Body of a robot's forearm. Datum: the elbow axis; x forward, y across, z up, in mm.

- Elbow: sits in a fork 260 wide, on two 70 mm shafts put in from outside.
- Rod: pulls at x −500, z 0 with up to 92 kN, 31 kN of it across the tail. Eye 44 wide, 124 across; pin stepped 62 to 50.
- Rolling tube: axis at z 280. Taper bearings 200 × 45 from x 5 forward and 180 × 38 from x −237 back.
- Gear shafts, from the tube's axis (y, z): (148, −40) in a 62 × 21 bearing sleeve, (206, 44) in a 40 × 12 bearing. Motor at (220, −31): 110 square, 70 pilot, M8 at ±46, facing forward.
- Gear cover: closes the rear at x −322.
- A cable trunk climbs through the elbow and leaves rearward. Its clamp in the elbow: M6 at x −25, y ±20, z 55, facing forward.
- Hose tray: M8 at x −180 and −22, y ±28, z 414.
- Side bracket, on spacers: M8 at (x, z) (−150, 135) and (−20, 128), on the lug's face at y −125.
- Gauge pin that sets the tube's zero angle: 6 mm, into the nose at y 111, z 280.
- Oil inside, water outside. Yearly need: 300.

Elbow, tail, tube bearings and gear shafts must stay true to each other, so I make them one casting. Ductile iron is stiff and tough, and sand cores form the barrel, the gear case and the open channel below for rod and cables.

The barrel is 250 mm across with a 17 mm wall. Its two bearing seats lie 242 mm apart at their inner ends, to hold the tube against tilting. The lugs fill the fork to 5 mm a side and grip each shaft over 65 mm.

The tail is a beam loaded at its end, so it deepens from 108 mm near the pin to 166 mm at its root, where it runs into barrel and gear case. Its channel narrows to 66 mm at the rod's eye.

The gear case opens to the rear. All gear bearing seats and the rear tube seat are therefore bored from one side, which keeps the shaft distances. The front seat is bored from the nose.

The model, in CadQuery:

```python
"""Arm housing."""

import math
import cadquery as cq

CRANK_ARM = 500
TUBE_RISE = 280
DRAFT, STOCK = 1.2, 3  # sand castings: degrees, and metal left on faces to be machined
FIRM = 0.03
SNUG = 0.01
PITCH = {6: 1, 8: 1.25}
LARGEST_DRILL = 25
DRILL_POINT = 0.36
TOOLING_HOLE = 9  # castings are screwed to the machine's table through these


def polar(r, angle, about=(0, 0)):
    return about[0] + r * math.cos(math.radians(angle)), about[1] + r * math.sin(math.radians(angle))


def ring(r, count, about=(0, 0)):
    return [polar(r, 180 / count + 360 * k / count, about) for k in range(count)]


def grid(us, vs):
    return [(u, v) for u in us for v in vs]


def disc(d, at=(0, 0)):
    return [(*at, d / 2)]


def grown(outline, by):
    return [(u, v, r + by) for u, v, r in outline]


def corners(*points):
    """The outline of a polygon whose corners (u, v, r) are rounded."""
    if sum(a[0] * b[1] - a[1] * b[0] for a, b in zip(points, points[1:] + points[:1])) < 0:
        points = points[::-1]
    outline = []
    for before, (u, v, r), after in zip(points[-1:] + points[:-1], points, points[1:] + points[:1]):
        a, b = (cq.Vector(p[0] - u, p[1] - v, 0).normalized() for p in (before, after))
        centre = cq.Vector(u, v, 0) + (a + b) * (r / abs(a.cross(b).z))
        outline.append((centre.x, centre.y, math.copysign(r, b.cross(a).z)))
    return outline


def oblong(u0, u1, v0, v1, r):
    return [(u0 + r, v0 + r, r), (u1 - r, v0 + r, r), (u1 - r, v1 - r, r), (u0 + r, v1 - r, r)]


def mirrored(*half):
    """A polygon that is symmetric about v = 0, from the corners of one half."""
    return corners(*half, *[(u, -v, r) for u, v, r in half[::-1] if v])


def spans(outline):
    """For each circle: its radius, the start, middle and end of its arc, and the end of the tangent that follows."""
    pairs = list(zip(outline, outline[1:] + outline[:1]))
    normals = [math.degrees(math.atan2(b[1] - a[1], b[0] - a[0]) - math.acos((a[2] - b[2]) / math.dist(a[:2], b[:2]))) for a, b in pairs]
    for (a, b), enter, leave in zip(pairs, normals[-1:] + normals, normals):
        turn = (leave - enter) % 360 if a[2] > 0 else -((enter - leave) % 360)
        yield a[2], polar(a[2], enter, a), polar(a[2], enter + turn / 2, a), polar(a[2], leave, a), polar(b[2], leave, b)


def sketch(outline):
    if len(outline) == 1:
        u, v, r = outline[0]
        return cq.Workplane("XY").moveTo(u, v).circle(r)
    arcs = list(spans(outline))
    path = cq.Workplane("XY").moveTo(*arcs[0][1])
    for r, _, middle, end, onward in arcs:
        if r:
            path = path.threePointArc(middle, end)
        path = path.lineTo(*onward)
    return path.close()


def plane(axis, level):
    name, origin = {"X": ("YZ", (level, 0, 0)), "Y": ("XZ", (0, level, 0)), "Z": ("XY", (0, 0, level))}[axis]
    return cq.Plane.named(name, origin)


def sense(side):
    return 1 if side[0] == "+" else -1


def on(side, level, at=(0, 0)):
    """A place on a face of a link: its z points out of that side."""
    face = plane(side[1], level)
    out = tuple(sense(side) * (axis == side[1]) for axis in "XYZ")
    return cq.Plane(face.toWorldCoords(at), face.xDir, out).location


def lengthwise(rise=0):
    """A place whose z runs along the arm and whose x points up."""
    return cq.Plane((0, 0, rise), (0, 0, 1), (1, 0, 0)).location


def block(axis, outline, start, end, edge=0, draft=0):
    """An outline extruded along an axis, with draft, and its far edge rounded."""
    part = sketch(outline).extrude(abs(end - start), taper=draft)
    if edge:
        part = part.faces(">Z").edges().fillet(edge)
    solid = part.solids().val()
    if (end > start) == (axis == "Y"):
        solid = solid.mirror("XY")
    return cq.Workplane(obj=solid.moved(plane(axis, start).location))


def lump(outline, near, far, edge):
    """A cast body, drafted both ways from the parting."""
    return block("Y", outline, 0, near, edge, DRAFT).union(block("Y", outline, 0, far, edge, DRAFT))


def spun(points, at):
    """A half section of points (r, z), revolved."""
    solid = cq.Workplane("XZ").polyline(points).close().revolve(360, (0, 0, 0), (0, 1, 0)).solids().val()
    return cq.Workplane(obj=solid.moved(at))


def sculpted(rows, at):
    """A limb lofted along z through rows (z, rear, front, near, far, corner radius), drafted from y = 0."""
    sections, slope = [], math.tan(math.radians(2 * DRAFT))
    for z, x0, x1, y0, y1, r in rows:
        outline = corners((x0, 0, 0), (x0 - y0 * slope, y0, r), (x1 + y0 * slope, y0, r), (x1, 0, 0), (x1 - y1 * slope, y1, r), (x0 + y1 * slope, y1, r))
        sections.append(sketch(outline).val().moved(cq.Location((0, 0, z))))
    return cq.Workplane(obj=cq.Solid.makeLoft(sections).moved(at))


class Milled:
    def __init__(self, what, side, outline, floor, top, lead=0):
        self.what, self.side, self.outline = what, side, outline
        self.floor, self.top, self.lead = floor, top, lead


class Drilled:
    def __init__(self, what, side, level, spots, d, depth, thread=0, thread_depth=0):
        self.what, self.side, self.level, self.spots = what, side, level, spots
        self.d, self.depth, self.thread, self.thread_depth = d, depth, thread, thread_depth


def faced(what, side, outline, level, stock=STOCK + 1):
    return Milled(what, side, outline, level, level + sense(side) * stock)


def bored(what, side, d, at, top, floor, lead=1):
    return Milled(what, side, disc(d, at), floor, top, lead)


def tapped(what, side, level, spots, m, depth, pitch=None):
    pitch = pitch or PITCH[m]
    return Drilled(what, side, level, spots, round(m - pitch + 0.001, 1), depth + 2 * pitch, m, depth)


def reamed(what, side, level, spots, d, depth):
    return Drilled(what, side, level, spots, d, depth)


def calibration(side, level, at, d, depth):
    """Both links of an axis have one; a gauge pin that enters both fixes the angle at which the resolver is zeroed"""
    return reamed("calibration hole", side, level, [at], d, depth)


def cutters(feature):
    if isinstance(feature, Drilled):
        r, depth = feature.d / 2, feature.depth
        mouth = [(r, -feature.thread_depth), (feature.thread / 2, -feature.thread_depth), (feature.thread / 2, 1)] if feature.thread else [(r, 1)]
        point = DRILL_POINT * r * (feature.d <= LARGEST_DRILL)
        return [spun([(0, -depth - point), (r, -depth), *mouth, (0, 1)], on(feature.side, feature.level, at)) for at in feature.spots]
    if feature.lead:
        (*at, r), depth, lead = feature.outline[0], abs(feature.top - feature.floor), feature.lead
        return [spun([(0, -depth), (r, -depth), (r, -lead), (r + lead + 0.2, 0.2), (0, 0.2)], on(feature.side, feature.top, tuple(at)))]
    return [block(feature.side[1], feature.outline, feature.floor, feature.top)]


MOTOR_SQUARE, MOTOR_PILOT = 46, 70  # axes 4 to 6: 9 N m, 24 N m peak


def motor_bolts(about=(0, 0)):
    return ring(MOTOR_SQUARE * math.sqrt(2), 4, about)


BEARINGS = {"NJ203": 40, "32026": 200, "32024": 180}  # outside diameters


def housing_bore(number):
    """N7: it grips the outer ring."""
    outside = BEARINGS[number]
    return outside - (FIRM if outside > 60 else SNUG)


def shifted(spots, by):
    return [(u + by[0], v + by[1]) for u, v in spots]


PIN_AT = (-CRANK_ARM, 0)
CLEVIS_IN, CLEVIS_OUT, THRUST_FACE, PIN_HEAD, PIN_D = 33, 56, -30, 62, 50


def clevis_cuts():
    return [faced("clevis", "+Y", disc(136, PIN_AT), CLEVIS_OUT, 8),
            bored("pin head", "+Y", PIN_HEAD, PIN_AT, CLEVIS_OUT, THRUST_FACE),
            bored("pin tip", "+Y", PIN_D, PIN_AT, THRUST_FACE, -CLEVIS_OUT - 1, 0)]


def thrust_boss():
    return block("Y", disc(PIN_HEAD - 2, PIN_AT), -CLEVIS_IN - 5, THRUST_FACE + 2)


LUG_IN, LUG_OUT = 60, 125
BARREL_R, BARREL_FRONT, CASE_FRONT, MOTOR_4_SEAT, CASE_FLOOR, CASE_JOINT = 125, 70, -236, -246, -272, -322
FRONT_CUP, REAR_CUP = 5, -237
GAUGE_4 = (111, 0)  # about the tube: the gauge pin goes from a pocket in its collar into the nose of the housing, with axis 4 at 0
PINION_TEETH, WHEEL_TEETH, MODULES, MESH_WAYS = 17, 85, (3, 2, 1.5), (-15, 55, -80)  # three stages of 5 : 1
TUBE_AT = (0, TUBE_RISE)
SHAFT_A = polar(MODULES[0] * (PINION_TEETH + WHEEL_TEETH) / 2, MESH_WAYS[0], TUBE_AT)
SHAFT_B = polar(MODULES[1] * (PINION_TEETH + WHEEL_TEETH) / 2, MESH_WAYS[1], SHAFT_A)
MOTOR_4_AT = polar(MODULES[2] * (PINION_TEETH + WHEEL_TEETH) / 2, MESH_WAYS[2], SHAFT_B)
ECCENTRICITY = 0.2
ECCENTRIC_D = 62
ECCENTRIC_AT = polar(ECCENTRICITY, MESH_WAYS[0] - 90, SHAFT_A)
SLEEVE_END = 21
GEAR_ROOM = [(*TUBE_AT, 137), (*SHAFT_A, 93), (*MOTOR_4_AT, 76), (*SHAFT_B, 72)]
CASE_SCREWS = [polar(r + 10, a, (u, v)) for (u, v, r), angles in zip(GEAR_ROOM, ((85, 130, 175, 220, 262), (-80,), (-35,), (15, 80))) for a in angles]
CASE_DOWELS = [polar(147, 152, TUBE_AT), polar(86, 0, MOTOR_4_AT)]
CASE_HOLES = [(150, 372), (250, 352), (200, 378), (155, 335), (145, 168), (185, 175)]
ELBOW_CLAMP_RISE, ELBOW_CLAMP_HALF = 25, 20
ELBOW_CLAMP_Z, ELBOW_CLAMP_SEAT = 55, -ELBOW_CLAMP_RISE  # on a bridge between the lugs; its screws face the open front
ELBOW_BRIDGE = oblong(ELBOW_CLAMP_SEAT - 22, ELBOW_CLAMP_SEAT + STOCK, ELBOW_CLAMP_Z - 14, ELBOW_CLAMP_Z + 14, 5)
PAD_TOP, REAR_FEET, FRONT_FEET = 414, grid((-180,), (-28, 28)), grid((-22,), (-28, 28))
ELBOW_LUG = [(0, 0, 84), (-8, 190, 70), (-160, 190, 62), (-160, 118, 62)]
SIDE_SCREWS = [(-150, 135), (-20, 128)]
TAIL_ROWS = [(-500, -56, 56, -59, 59, 12), (-420, -42, 66, -62, 62, 12), (-330, -12, 105, -72, 72, 12), (-240, 16, 170, -86, 86, 12), (-130, 44, 210, -104, 104, 12)]
ARM_HOUSING_CUTS = [
    faced("cover joint", "-X", grown(GEAR_ROOM, 24), CASE_JOINT),
    bored("rear tube bearing", "-X", housing_bore("32024"), TUBE_AT, CASE_FLOOR, REAR_CUP),
    bored("eccentric sleeve", "-X", ECCENTRIC_D, ECCENTRIC_AT, CASE_FLOOR, CASE_FLOOR + SLEEVE_END),
    bored("middle pinion bearing", "-X", housing_bore("NJ203"), SHAFT_B, CASE_FLOOR, CASE_FLOOR + 12),
    bored("motor pilot", "-X", MOTOR_PILOT, MOTOR_4_AT, CASE_FLOOR, CASE_FRONT),
    tapped("cover screws", "-X", CASE_JOINT, CASE_SCREWS, 8, 20),
    reamed("dowels", "-X", CASE_JOINT, CASE_DOWELS, 8, 12),
    faced("nose", "+X", disc(2 * BARREL_R + 16, TUBE_AT), BARREL_FRONT),
    bored("front tube bearing", "+X", housing_bore("32026"), TUBE_AT, BARREL_FRONT, FRONT_CUP),
    faced("motor seat", "+X", oblong(MOTOR_4_AT[0] - 58, MOTOR_4_AT[0] + 58, MOTOR_4_AT[1] - 58, MOTOR_4_AT[1] + 58, 14), MOTOR_4_SEAT, 10),
    tapped("motor bolts", "+X", MOTOR_4_SEAT, motor_bolts(MOTOR_4_AT), 8, 16),
    faced("clevis", "-Y", disc(136, PIN_AT), -CLEVIS_OUT, 8),
    *[feature for side, s in (("-Y", -1), ("+Y", 1)) for feature in (
        faced("elbow lug", side, disc(200), s * LUG_OUT),
        bored("shaft socket", side, 70, (0, 0), s * LUG_OUT, s * (LUG_IN - 2)))],
    *[faced("spacer seat", "-Y", disc(26, at), -LUG_OUT) for at in SIDE_SCREWS],
    tapped("side bracket screws", "-Y", -LUG_OUT, SIDE_SCREWS, 8, 18),
    *clevis_cuts(),
    faced("clamp seat", "+X", oblong(-34, 34, ELBOW_CLAMP_Z - 20, ELBOW_CLAMP_Z + 20, 7), ELBOW_CLAMP_SEAT),
    tapped("clamp screws", "+X", ELBOW_CLAMP_SEAT, grid((-ELBOW_CLAMP_HALF, ELBOW_CLAMP_HALF), (ELBOW_CLAMP_Z,)), 6, 14),
    *[faced("dress pack pad", "+Z", oblong(x - 24, x + 24, -75, 75, 12), PAD_TOP, 6) for x, _ in (REAR_FEET[0], FRONT_FEET[0])],
    calibration("+X", BARREL_FRONT, *shifted([GAUGE_4], TUBE_AT), 6, 12),
    tapped("dress pack screws", "+Z", PAD_TOP, REAR_FEET + FRONT_FEET, 8, 16),
    tapped("tooling holes, later plugged", "-X", CASE_FLOOR, CASE_HOLES, 8, 38, 1),
    *[Drilled("tooling holes", side, sense(side) * (LUG_OUT + 2), grid((-185, -110, -85, -60, 25), (125,)) + grid((-145, -115, -85), (88,)), TOOLING_HOLE, 36) for side in ("+Y", "-Y")],
    bored("bearing relief", "-X", 34, SHAFT_B, CASE_FLOOR + 12, CASE_FLOOR + 14, 0),  # only the outer rings touch
]


def arm_housing_body():
    barrel = spun([(0, -260), (BARREL_R + 12, -260), (BARREL_R + 12, -236), (BARREL_R + 3, -230), (BARREL_R, -218), (BARREL_R, 35), (BARREL_R + 3, 45), (BARREL_R + 3, 66), (BARREL_R - 3, BARREL_FRONT + STOCK), (0, BARREL_FRONT + STOCK)], lengthwise(TUBE_RISE))
    case = block("X", grown(GEAR_ROOM, 20), CASE_JOINT - STOCK, CASE_FRONT + 1, 16).intersect(lump(oblong(-400, CASE_FRONT, 60, 500, 20), -340, 340, 0))
    body = (
        barrel.union(case)
        .union(lump(ELBOW_LUG, -LUG_OUT - 2, LUG_OUT + 2, 16))
        .union(sculpted(TAIL_ROWS, lengthwise()))
        .union(lump(disc(122, PIN_AT), -CLEVIS_OUT - 5, CLEVIS_OUT + 5, 6))
    )
    for x, _ in (REAR_FEET[0], FRONT_FEET[0]):
        body = body.union(lump(oblong(x - 20, x + 20, 340, PAD_TOP + 4, 8), -68, 68, 5))
    return body


def arm_housing_cores():
    room = (  # barrel and gear case
        spun([(0, -300), (84, -300), (84, -225), (108, -200), (108, -65), (92, -45), (92, BARREL_FRONT + STOCK), (135, BARREL_FRONT + STOCK), (135, 120), (0, 120)], lengthwise(TUBE_RISE))
        .union(block("X", GEAR_ROOM, CASE_JOINT - 10, CASE_FLOOR, 4))
        .union(block("X", grown(GEAR_ROOM, 25), -370, CASE_JOINT - STOCK))
    )
    lug_room = (
        lump(grown(ELBOW_LUG, -22), -96, 96, 10)
        .cut(block("X", disc(2 * BARREL_R + 6, TUBE_AT), -250, 100))
        .cut(block("Y", disc(130), -100, 100))
    )
    channel = (  # for rod and harness, under the barrel
        block("Z", mirrored((130, LUG_IN, 0), (-160, LUG_IN, 100), (-420, CLEVIS_IN, 100), (-610, CLEVIS_IN, 0)), -130, 116)
        .union(block("Z", oblong(-226, 130, -LUG_IN + 14, LUG_IN - 14, 16), 100, 150, 12))
        .union(lug_room)
        .union(block("Y", disc(70 - 2 * STOCK), -LUG_OUT - 30, LUG_OUT + 30))
        .cut(block("Y", oblong(-425, -280, 36, 64, 10), -70, 70))
        .cut(block("Y", ELBOW_BRIDGE, -100, 100))
        .cut(thrust_boss())
    )
    return room.union(channel)


tools = cq.Workplane("XY").newObject([cutter.val() for feature in ARM_HOUSING_CUTS for cutter in cutters(feature)])
housing = arm_housing_body().cut(arm_housing_cores(), clean=False).cut(tools, clean=False)

result = housing
```
